A belt turns this small shaft in a robot's wrist, and the shaft turns a mitre gear whose mesh must be set at assembly; 200 are made a year. Distances run from the point where the two mitre axes cross: the gear, 8 mm in bore and with a 2 mm pin across its hub at 16, lies from 7 to 20, two 8×22×7 ball bearings lie from 36 to 43 and from 50 to 57, and a pulley lies from 57 to 77, with an M4 set screw at 69.5 and an 8 mm bore that has a flat, 3.32 mm from the axis, from 63.5 on. It runs at up to 3,900 rpm in grease, carries 0.6 N m at peak, and the belt pulls with about 150 N at 69.5.

Everything on the shaft has an 8 mm bore, so it is 8 mm at both ends, with one 12 mm shoulder between gear and bearings. It is turned from heat-treated 42CrMo4 and ground, since ball bearings need a true seat.

The shoulder ends at 35.5 mm, half a millimetre short of the first bearing. A shim pack fills that gap, and its thickness moves the gear towards or away from its mate. That sets the backlash without touching the gear.

At this shoulder the ground seat ends in a relief groove, 0.2 mm deep and from 35.5 to 36.5 mm, since no wheel can grind a square corner. The wheel would leave a radius of some 0.2 mm, but the shims, 8.1 mm in bore, have only 0.05 mm of room for it on the seat and would not lie flat. Over the groove they have 0.25 mm all round, so grease holds them central until the bearing is pressed on.

A 2 mm cross hole takes the gear's pin. At the other end a flat 0.7 mm deep, from 62.5 mm on, meets the flat in the pulley's bore and takes its set screw; it starts beyond the bearings, so their seats stay round.

The belt pulls 16 mm outside the middle of the outer bearing: 150 × 16 = 2,400 N mm, or 48 MPa in an 8 mm shaft. At the other end the gear's teeth, at a mean radius of 8.5 mm, push with 600 / 8.5 = 71 N, 28 mm from the far end of the groove: 71 × 28 = 2,000 N mm, or 46 MPa in the 7.6 mm left there. Even two or three times that, at the groove's corners, is little for this steel.

The part in OpenSCAD (millimetres):

```openscad
// Drive shaft.

$fn = 96;

SLIP = 0.02;
SHIM = 0.5;  // thickness of the pack between the shoulder and the first bearing
SHAFT_FLAT = 0.7;  // depth of the flat that drives a pulley or a pinion
JOURNAL = 8.003;  // ball bearings sit k5, which leaves them some of their C3

WRIST_SHAFT = 8;
PULLEY_Z = [57, 62.5, 77];
MITRE_Z = [7, 12, 20];
MITRE_PIN = [2, 14, 16];
DRIVE_BEARING_Z = [36, 50];
MITRE_SHIM = 12;  // outside of the shims on the drive shaft's shoulder, chosen to give the mitre gears their backlash
CHAMFER = 0.3;
DRIVE_SHAFT_RELIEF = [7.6, DRIVE_BEARING_Z[0] - SHIM, DRIVE_BEARING_Z[0] + 0.5];  // for the grinding wheel, so that the shims lie flat on the shoulder

eps = 0.01;

// The shaft's half section, with a chamfer on each square outer corner.
module section() {
    mitre_r = (WRIST_SHAFT - SLIP) / 2;
    shoulder_r = MITRE_SHIM / 2;
    relief_r = DRIVE_SHAFT_RELIEF[0] / 2;
    journal_r = JOURNAL / 2;

    polygon([
        [0, MITRE_Z[0]],
        [mitre_r - CHAMFER, MITRE_Z[0]],
        [mitre_r, MITRE_Z[0] + CHAMFER],
        [mitre_r, MITRE_Z[2]],
        [shoulder_r - CHAMFER, MITRE_Z[2]],
        [shoulder_r, MITRE_Z[2] + CHAMFER],
        [shoulder_r, DRIVE_SHAFT_RELIEF[1] - CHAMFER],
        [shoulder_r - CHAMFER, DRIVE_SHAFT_RELIEF[1]],
        [relief_r, DRIVE_SHAFT_RELIEF[1]],
        [relief_r, DRIVE_SHAFT_RELIEF[2]],
        [journal_r, DRIVE_SHAFT_RELIEF[2]],
        [journal_r, PULLEY_Z[2] - CHAMFER],
        [journal_r - CHAMFER, PULLEY_Z[2]],
        [0, PULLEY_Z[2]]
    ]);
}

module flat() {
    translate([WRIST_SHAFT / 2 - SHAFT_FLAT, -WRIST_SHAFT, PULLEY_Z[1]])
        cube([WRIST_SHAFT, 2 * WRIST_SHAFT, PULLEY_Z[2] - PULLEY_Z[1] + eps]);
}

// For a spring pin along X.
module cross_hole(d, z, across) {
    translate([0, 0, z])
        rotate([0, 90, 0])
            cylinder(d = d, h = across + 2, center = true);
}

difference() {
    rotate_extrude() section();
    flat();
    cross_hole(MITRE_PIN[0], MITRE_PIN[2], WRIST_SHAFT);
}
```
